- Carries a robot joint's torque from its gear to the next link.
- Datum: z = 0 is the end face of the next link's collar; the gear lies on the + side.
- Gear: output face at z = 5, bore 20 mm, ten M4 threads on a 44 mm circle.
- Collar: bore 78 mm, 11 mm deep, with ten radial M4 countersunk screws at z = −5.5. Their tips reach radius 31.55 mm.
- A shaft seal, 70 mm inside, runs on this part between z = 0.8 and 4.8.
- A hollow axle, 11 mm across, is held here and must run true at its far end, z = 92.
- Torque: 56 N m at peak, 112 N m when the brake slips. Tilting load: up to 112 N m. Speed: 180°/s.
- The collar joint must keep out splashes.
- 6,000 needed yearly.

Everything here is round about one axis, so the flange is turned and then drilled. 7075-T6 gives strong threads for the radial screws, which come out whenever the arm is parted.

The spigot fills the 78 mm collar. Its wall is 7.5 mm, so each M4 screw has nearly two diameters of thread and ends just short of the recess. A groove 0.8 mm deep takes a 1 mm O-ring close to the seam.

The 5 mm disc clamps to the gear with ten M4 screws: 112 N m / 22 mm / 10 = 509 N each. Tilting adds up to 1,018 N. The disc's rim is the 70 mm seal land. The lip slides there at only 0.11 m/s; wear on bare aluminium is still to be tested.

A hub runs up the gear's bore to z = 16. It gives the pressed axle a long seat, which keeps its far end on centre.

The part in FreeCAD (millimetres):

```python
"""Large output flange."""

from math import cos, radians, sin

import FreeCAD as App
import Part
from FreeCAD import Vector

CLEAR = {2: 2.4, 2.5: 2.9, 3: 3.4, 4: 4.5, 5: 5.5, 6: 6.6}
SEAM_SCREW = {3: (5.6, 8), 4: (7.5, 10)}  # DIN 965: head, length
SLIP = 0.04
LEAD_IN = 0.4
CORD_GROOVE = 1.3
CORD_DEEP = 0.8
CORD_LAND = 0.6
FLANGE_DISC = 5
PILOT_D = 20
SEAL_WIDE = 4
AXLE_D = 11

d = 86  # housing
ring = 9.5  # width of a seam's collar and rings
seam_screws = (10, 4)  # count, thread
race_wide = 12
bore = 78  # seat of gear unit and seal
flange_screws = (10, 4, 12, 44)  # count, thread, length, circle

collar_r = d / 2 - 1.3
spigot_r = d / 2 - 4
socket = ring + 1.5
screw_in = ring - seam_screws[1]
axle_seat = FLANGE_DISC + race_wide - 1


def polar(r, angle):
    return r * cos(radians(angle)), r * sin(radians(angle))


def turned(profile):
    """The section between an outside and an inside line, both listed from the bottom up."""
    outside, inside = profile
    points = [Vector(r, 0, z) for r, z in outside + inside[::-1]]
    section = Part.Face(Part.makePolygon(points + points[:1]))
    return section.revolve(Vector(0, 0, 0), Vector(0, 0, 1), 360)


def bolt_circle(screws):
    count, _, _, circle = screws
    return [polar(circle / 2, (k + 0.5) * 360 / count) for k in range(count)]


def seam_places(r):
    """A seam's radial screws at radius r, z outward. The seam's origin is the collar's end, its z points to the spigot's owner."""
    count = seam_screws[0]
    outward = App.Placement(Vector(r, 0, -screw_in), App.Rotation(Vector(0, 1, 0), 90))
    return [App.Placement(Vector(0, 0, 0), App.Rotation(Vector(0, 0, 1), (k + 0.5) * 360 / count)) * outward
            for k in range(count)]


def spigot_holes():
    hole = Part.makeCylinder(seam_screws[1] / 2, 10, Vector(0, 0, -9))
    return [hole.transformed(at.toMatrix()) for at in seam_places(spigot_r)]


def cord_groove():
    base = Vector(0, 0, -CORD_LAND - CORD_GROOVE)
    outer = Part.makeCylinder(spigot_r, CORD_GROOVE, base)
    return outer.cut(Part.makeCylinder(spigot_r - CORD_DEEP, CORD_GROOVE, base))


def output_flange_profile():
    """z = 0 is the seam: spigot below, seal land and gear pilot above."""
    spigot, land, pilot = spigot_r - SLIP / 2, bore / 2 - SEAL_WIDE, (PILOT_D - SLIP) / 2
    recess, top = collar_r - SEAM_SCREW[seam_screws[1]][1] - 0.2, axle_seat
    return ([(spigot - 0.3, -socket), (spigot, 0.3 - socket), (spigot, 0), (land, 0), (land, FLANGE_DISC - 0.6), (land - 0.3, FLANGE_DISC),
             (pilot, FLANGE_DISC), (pilot, top - LEAD_IN), (pilot - LEAD_IN, top)],
            [(recess, -socket), (recess, 0), (AXLE_D / 2 + LEAD_IN, 0), (AXLE_D / 2, LEAD_IN), (AXLE_D / 2, top)])


def output_flange():
    part = turned(output_flange_profile())
    holes = [Part.makeCylinder(CLEAR[flange_screws[1]] / 2, FLANGE_DISC + 2, Vector(x, y, -1))
             for x, y in bolt_circle(flange_screws)]
    return part.cut([*holes, *spigot_holes(), cord_groove()])


result = output_flange()
Part.show(result)
```
